This cover closes the bay on a robot's turret where two motors stand, and keeps out splashes and knocks. With x forward, y left and z up from the floor on the turning axis, the bay's flat rim passes through (0, −250, 363) and faces along (0, −0.8, 0.6); its M6 threads, with u along x and v up the slope from that point, are at (−168,0), (−79,0), (10,0), (99,0), (188,0), (223,64), (257,128), (254,209), (250,290), (247,372), (168,372), (89,372), (10,372), (−70,320), (−149,268), (−228,216) and (−218,54), on a land reaching 10 mm either side, under a 1 mm gasket. One motor lies along y at x = 150, z = 565, eight-sided with a flat on top, 146 mm across flats to y = −228 and 90 mm round to −263; the other stands at (−36, −133), also eight-sided, 146 mm across flats to z = 539 and 90 mm round to 574; 1,500 covers are needed yearly.

The shape is a deep hood, some 190 mm high over a rim about 500 by 390 mm. Folded sheet would need welded, sealed corners, so I cast it in A356, rim down on one core. The wall is 5 mm.

Flat facets wrap the two motors closely. The end wall's inner face lies about 6 mm beyond the lying motor and the roof about 7 mm above it. The roof slopes away over the lower, standing motor, where that height isn't needed. Edges are rounded by 4 mm.

The flange follows the screw line 10 mm outside it, to match the turret's land. It is 6 mm thick, and each of the seventeen screws gets a 12 mm spot face that leaves 4.5 mm under the head, so the heads bear flat on a cast surface.

Only the joint face, the holes and the spot faces are machined. The face is milled in one plane, because the gasket needs even pressure all round.

The model, in build123d:

```python
"""Motor cover."""

import math
from collections import namedtuple
from build123d import *

def record(name, needed, **optional):
    return namedtuple(name, [*needed.split(), *optional], defaults=optional.values())


def oblong(u0, u1, v0, v1, radius=0):
    return [(u0, v0, radius), (u1, v0, radius), (u1, v1, radius), (u0, v1, radius)]


def centred(width, height, radius=0, at=(0, 0)):
    return oblong(at[0] - width / 2, at[0] + width / 2, at[1] - height / 2, at[1] + height / 2, radius)


def swapped(points):
    return [(v, u, *rest) for u, v, *rest in points[::-1]]


def top(z, x=0, y=0): return Plane((x, y, z), (1, 0, 0), (0, 0, 1))


def bottom(z, x=0, y=0): return Plane((x, y, z), (0, 1, 0), (0, 0, -1))


def front(x, y=0, z=0): return Plane((x, y, z), (0, 1, 0), (1, 0, 0))


def left(y, x=0, z=0): return Plane((x, y, z), (0, 0, 1), (0, 1, 0))


def spun(plane, angle): return Plane(plane.location * Rot(0, 0, angle))


Screws = record("Screws", "size length grip points", kind="ISO4762")
DRAFT = 1
STOCK = 3
LEAD_IN = 0.5
RUN_OUT = 0.5  # what a reamer leaves at the floor of a blind seat
EDGE_BREAK = 0.5  # on cut edges that a hand meets
CLEARANCE = {3: 3.4, 4: 4.5, 5: 5.5, 6: 6.6, 8: 9, 10: 11, 12: 13.5, 16: 17.5}
CAP_HEAD = {3: (5.5, 2.5), 4: (7, 3), 5: (8.5, 4), 6: (10, 5), 8: (13, 6), 10: (16, 8), 12: (18, 10), 16: (24, 14)}  # ISO 4762: head, key
BAY_RIM = Plane((0, -250, 363), (1, 0, 0), (0, -0.8, 0.6))
BAY_OUTLINE = [(-173, -10, 14), (195, -10, 14), (267, 126, 14), (257, 382, 14), (6, 382, 14), (-239, 221, 14), (-228, 50, 14)]
BAY_SCREWS = Screws(6, 16, 4.5, [*[(-168 + k * 89, 0) for k in range(5)], (223, 64), (257, 128), (254, 209), (250, 290),
                                 *[(247 - k * 79, 372) for k in range(4)], (-70, 320), (-149, 268), (-228, 216), (-218, 54)])
COVER_WALL, COVER_STOCK = 5, 2
SPOT_FACE, SPOT_FACE_DEPTH = 12, 1.5  # under each screw's head on a cast cover
MOTOR_COVER_FACETS = [((0, 0, 650), (0, 0, 1)), ((0, -274, 0), (0, -1, 0)), ((242, -110, 550), (1, -0.005, 0.05)), ((201, -274, 0), (0.71, -0.71, 0)),
                      ((27, -274, 0), (-0.25, -0.97, 0)), ((14, -40, 650), (-0.4, 0, 0.92)), ((-213, -125, 530), (-1, -0.07, -0.02)),
                      ((-205, -215, 410), (-0.74, -0.45, -0.5)), ((0, -242, 374), (0, -0.64, -0.77)), ((182, -242, 374), (0.88, -0.33, -0.34)),
                      ((30, -35, 649), (-0.53, 0.47, 0.7))]


def grown(corners, by):
    """The outline moved outward all round."""
    out = []
    for a, b, c in zip(corners[-1:] + corners[:-1], corners, corners[1:] + corners[:1]):
        u, v = (Vector(*q[:2]) - Vector(*p[:2]) for p, q in ((a, b), (b, c)))
        u, v = u.normalized(), v.normalized()
        point = Vector(*b[:2]) + Vector(u.Y + v.Y, -u.X - v.X) * (by / (1 + u.dot(v)))
        out.append((point.X, point.Y, b[2] and max(b[2] + math.copysign(1, u.cross(v).Z) * by, 2)))
    return out


def blends(corners):
    """Start, middle and end of the arc at each corner."""
    out = []
    for a, b, c in zip(corners[-1:] + corners[:-1], corners, corners[1:] + corners[:1]):
        corner, radius = Vector(*b[:2]), b[2]
        u, v = (Vector(*a[:2]) - corner).normalized(), (Vector(*c[:2]) - corner).normalized()
        half = math.acos(max(u.dot(v), -1)) / 2
        run = radius / math.tan(half)
        out.append((corner + u * run, corner + (u + v).normalized() * (radius / math.sin(half) - radius), corner + v * run) if radius else (corner,) * 3)
    return out


def sketch(corners, plane=Plane.XY):
    arcs, edges = blends([(*c, 0)[:3] for c in corners]), []
    for (start, middle, end), (following, _, _) in zip(arcs, arcs[1:] + arcs[:1]):
        if (end - start).length > 1e-6:
            edges.append(Edge.make_three_point_arc(start, middle, end))
        if (following - end).length > 1e-6:
            edges.append(Edge.make_line(end, following))
    return Face(Wire(edges)).moved(plane.location)


ACROSS = {"x": front(0), "y": left(0), "z": top(0)}


def across(axis):
    return ACROSS[axis] if isinstance(axis, str) else axis


def drafted(height):
    """How far a cast wall leans in over a height."""
    return abs(height) * math.tan(math.radians(DRAFT))


def levels(start, end, parting):
    """Heights of a drafted body's sections, and how far each lies inside the outline at the parting."""
    if parting is None:
        return [(start, 0), (end, 0)]
    widest = min(max(parting, start), end)
    return [(h, drafted(h - widest)) for h in sorted({start, widest, end})]


def slab(axis, corners, start, end, parting=None, edges=(0, 0)):
    """An outline extruded along an axis, with draft from the parting and rounded edges at its two ends."""
    plane, corners = across(axis), swapped(corners) if isinstance(axis, str) and axis == "y" else corners
    with BuildPart() as body:
        if parting is None:
            extrude(sketch(corners, plane.offset(start)), end - start, dir=plane.z_dir)
        else:
            loft([sketch(grown(corners, -lean), plane.offset(h)) for h, lean in levels(start, end, parting)], ruled=True)
        for height, radius in zip((start, end), edges):
            if radius:
                fillet([e for e in body.edges() if abs(plane.to_local_coords(e @ 0.5).Z - height) < 1e-4], radius)
    return body.part


def spindle(axis, profile, at=(0, 0)):
    """A closed profile (radius, height, blend) revolved about an axis."""
    plane = across(axis)
    centre = plane.from_local_coords(at)
    with BuildPart() as body:
        revolve(sketch(profile, Plane(centre, plane.x_dir, -plane.y_dir)), Axis(centre, plane.z_dir))
    return body.part


def faceted(facets, inset=0, limits=(), edge=0):
    """A body with flat facets, moved in by a wall and with rounded edges, then cut off at the limits."""
    with BuildPart() as body:
        Box(1600, 1600, 1600)
        for point, way in facets:
            split(bisect_by=Plane(point, z_dir=way).offset(-inset), keep=Keep.BOTTOM)
        for plane in limits:
            split(bisect_by=plane, keep=Keep.BOTTOM)
        if edge:
            fillet([e for e in body.edges() if all(abs(p.to_local_coords(e @ 0.5).Z) > 1e-4 for p in limits)], edge)
    return body.part


def remove(*bodies):
    add(list(bodies), mode=Mode.SUBTRACT)


Seat = record("Seat", "name plane diameter", depth=0, fit=False, inner=0, above=STOCK + 1)  # a round face or bore
Land = record("Land", "name plane outline", width=0, depth=0, cutter=20, above=STOCK + 1, neck=0)  # a flat face or rim; neck: of a cutter that reaches under a lip
Holes = record("Holes", "name plane points diameter depth", thread=0, tapped=0, flat=False, reamed=False, above=0, pitch=0)  # pitch: of a fine thread
Groove = record("Groove", "name plane diameter depth width", cutter=20, outside=False, lines=(), approach=25)  # cut sideways with a disc
Slot = record("Slot", "name plane length width depth", fit=False)
Chamfer = record("Chamfer", "name plane", diameter=0, outlines=())  # breaks the outer edge of a cut face; its outlines may overlap
DRILL_POINT = 140


def passed(name, plane, screws, sunk=0):
    """Clearance holes drilled from a plane, 1 deeper than the grip. If sunk, the heads bear on that plane, in spot faces or counterbores cut from sunk above it."""
    holes = [Holes(name, plane, screws.points, CLEARANCE[screws.size], screws.grip + 1, above=sunk)]
    return holes + [Holes(f"{name} heads", plane, screws.points, CAP_HEAD[screws.size][0] + 1, 0, flat=True, above=sunk)] * bool(sunk)


def hole_profile(holes):
    r = holes.diameter / 2
    point = 0 if holes.flat else r / math.tan(math.radians(DRILL_POINT / 2))
    mouth = [(r, -holes.tapped), (holes.thread / 2, -holes.tapped), (holes.thread / 2, holes.above)] if holes.thread else [(r, holes.above)]
    step = [(r - RUN_OUT / 2, -holes.depth), (r - RUN_OUT / 2, RUN_OUT - holes.depth), (r, RUN_OUT - holes.depth)]
    return [(0, -holes.depth - point), *(step if holes.flat and holes.reamed else [(r, -holes.depth)]), *mouth, (0, holes.above)]


def chips(cut):
    """The solids that a machined feature takes away."""
    if isinstance(cut, Holes):
        return [spindle(cut.plane, hole_profile(cut), at) for at in cut.points]
    if isinstance(cut, Seat):
        r, inner = cut.diameter / 2, cut.inner / 2
        wall = [(r, -LEAD_IN), (r + LEAD_IN, 0), (inner, 0)] if cut.fit else [(r, cut.above), (inner, cut.above)]
        return [spindle(cut.plane, [(inner, -cut.depth), (r, -cut.depth), *wall])]
    if isinstance(cut, Slot):
        return [slab(cut.plane, centred(cut.length, cut.width, cut.width / 2), -cut.depth, 1)]
    if isinstance(cut, Chamfer):
        r, flank = cut.diameter / 2, ((EDGE_BREAK, -2 * EDGE_BREAK), (-2 * EDGE_BREAK, EDGE_BREAK))
        (_, low), (_, high) = flank
        if r:
            return [spindle(cut.plane, [*[(r + out, height) for out, height in flank], (r + 1, high), (r + 1, low)])]
        first, *others = [slab(cut.plane, grown(outline, 1), low, high) for outline in cut.outlines]
        kept = [Solid.make_loft([sketch(grown(outline, out), cut.plane.offset(height)).outer_wire() for out, height in flank], ruled=True) for outline in cut.outlines]
        return [first + others - kept]
    if isinstance(cut, Groove):
        r, low, high = cut.diameter / 2, -cut.depth - cut.width, -cut.depth
        if cut.lines:
            return [slab(spun(cut.plane, angle), centred(cut.cutter, cut.cutter + run, cut.cutter / 2, (r + cut.cutter / 2, 0)), low, high) for angle, run in cut.lines]
        return [spindle(cut.plane, oblong(*((r, r + cut.cutter) if cut.outside else (0, r)), low, high))]
    face = slab(cut.plane, cut.outline, -cut.depth, cut.above)
    return [face - slab(cut.plane, grown(cut.outline, -cut.width), -cut.depth - 1, cut.above + 1) if cut.width else face]


def machine(cuts):
    for cut in cuts:
        add(chips(cut), mode=Mode.SUBTRACT, clean=False)


Hood = record("Hood", "rim flange screws facets")  # a faceted hood on a flat flange, built with its joint face on z = 0
MOTOR_COVER = Hood(BAY_RIM, BAY_OUTLINE, BAY_SCREWS, MOTOR_COVER_FACETS)


def hood_facets(hood):
    planes = [Plane(hood.rim.location.inverse() * Plane(point, z_dir=way).location) for point, way in hood.facets]
    return [(plane.origin, plane.z_dir) for plane in planes]


def hood_body(hood):
    with BuildPart() as body:
        add(slab("z", hood.flange, -COVER_STOCK, hood.screws.grip + SPOT_FACE_DEPTH, -COVER_STOCK))
        add(faceted(hood_facets(hood), 0, [bottom(1)], 4))
    return body.part


def hood_rooms(hood):
    return [faceted(hood_facets(hood), COVER_WALL, [bottom(-STOCK)], 2)]


def hood_cuts(hood):
    return [Land("joint face", bottom(0), swapped(grown(hood.flange, 2)), cutter=63), *passed("screw holes", bottom(0), hood.screws._replace(points=swapped(hood.screws.points))),
            Holes("spot faces", top(hood.screws.grip), hood.screws.points, SPOT_FACE, 0, flat=True, above=STOCK)]


body = hood_body(MOTOR_COVER)
rooms = hood_rooms(MOTOR_COVER)
cuts = hood_cuts(MOTOR_COVER)

with BuildPart() as part:
    add(body)
    for room in rooms:
        remove(room)
    machine(cuts)

result = part.part
```
